Under the deck of a small sea vessel, something must carry the crane's pull from a lifting hoop to two bulkhead brackets.

Requirements, measured from the point midway between the hoop's legs:
- The brackets' flat faces are 308 mm aft and 438 mm forward; the part is joined to both.
- The hoop has two vertical legs of 30 mm, 60 mm fore and aft of the point. They need support against bending at two heights.
- A plate beneath is screwed to the ends of the legs, and the upward pull presses it against the part's underside. Two M6 bolts, 22 mm fore and aft, only hold it in place.
- The hook pulls 353 mm above the part's middle height with 7,850 N: 96 % up, 24 % sideways, 11 % aft.
- Room: 75 mm wide, 110 mm high.
- It is flooded with sea water, which passes through an opening of 36 × 56 mm in each bracket, centred on the part. Fifty a year are needed.

The sideways pull twists the part with 1,880 N × 0.353 m = 665 N m. An open channel with a 4 mm wall would see over 300 MPa from the larger share of that, so the section has to be closed. Box tube of 60 × 80 × 4 mm in 6061-T6 is bought as stock, sawn to 746 mm and welded to the brackets.

The hoop's legs pass through 30.5 mm holes in both the upper and the lower wall. The walls are 80 mm apart outside and hold each leg as a couple. Both holes are drilled in one set-up so that they line up.

The holes weaken the walls where bending is high. Vertical bending is worst at the fore hole: 1,176 N m from the upward pull and 155 from the aft pull, which tips the hoop. On 14,750 mm³ that is 90 MPa; with side bending and twist I estimate 110. Two M6 threads at 44 mm centres, in the lower wall only, take the plate's bolts.

The model, in build123d:

```python
"""Lifting beam."""

import math
from functools import cache
from build123d import *

STERN = -2800
HULL_JOINT = -950
HOOP_X = -622
HOOP_RADIUS = 60
HOOP_ROD = 30
HOOP_BOLTS = 44
HOOP_PLAY = 0.5
BEAM = (60, 80)
BEAM_WALL = 4
BRACKET_THICK = 10
FRAMES = {"Bow frame": (1194, 6), "Trunk frame": (720, 10), "Fore saddle frame": (-174, 20), "Aft saddle frame": (HULL_JOINT - 10, 20), "Rudder frame": (-2306, 6), "Transom": (STERN, 6)}
Z = Vector(0, 0, 1)


def polar(radius, angle):
    return Vector(radius * math.cos(math.radians(angle)), radius * math.sin(math.radians(angle)))


def circle_of(diameter, count, start=0, z=0):
    return [Pos(polar(diameter / 2, start + 360 * k / count) + Z * z) for k in range(count)]


def drill(d, depth, *places):
    """Plain holes down the z of each place."""
    with Locations(*places):
        add(Solid.make_cylinder(d / 2, depth + 1, Plane((0, 0, -depth))), mode=Mode.SUBTRACT)


def frame_front(name):
    return sum(FRAMES[name])


BEAM_ENDS = (frame_front("Aft saddle frame") + BRACKET_THICK, FRAMES["Fore saddle frame"][0] - BRACKET_THICK)


@cache
def make_lifting_beam():
    """A closed section, as the vessel hangs 14 degrees over and twists it: 110 MPa at twice the weight, and 65 at the welds. Its origin is on its underside, between the hoop's legs."""
    (width, height), (back, front) = BEAM, BEAM_ENDS
    with BuildPart() as part:
        with BuildSketch(Plane.YZ.offset(back - HOOP_X)):
            with Locations((0, height / 2)):
                Rectangle(width, height)
                Rectangle(width - 2 * BEAM_WALL, height - 2 * BEAM_WALL, mode=Mode.SUBTRACT)
        extrude(amount=front - back)
        drill(HOOP_ROD + HOOP_PLAY, height, *circle_of(2 * HOOP_RADIUS, 2, 0, height))
        drill(6, BEAM_WALL, *circle_of(HOOP_BOLTS, 2, 0, BEAM_WALL))
    return part.part


result = make_lifting_beam()
```
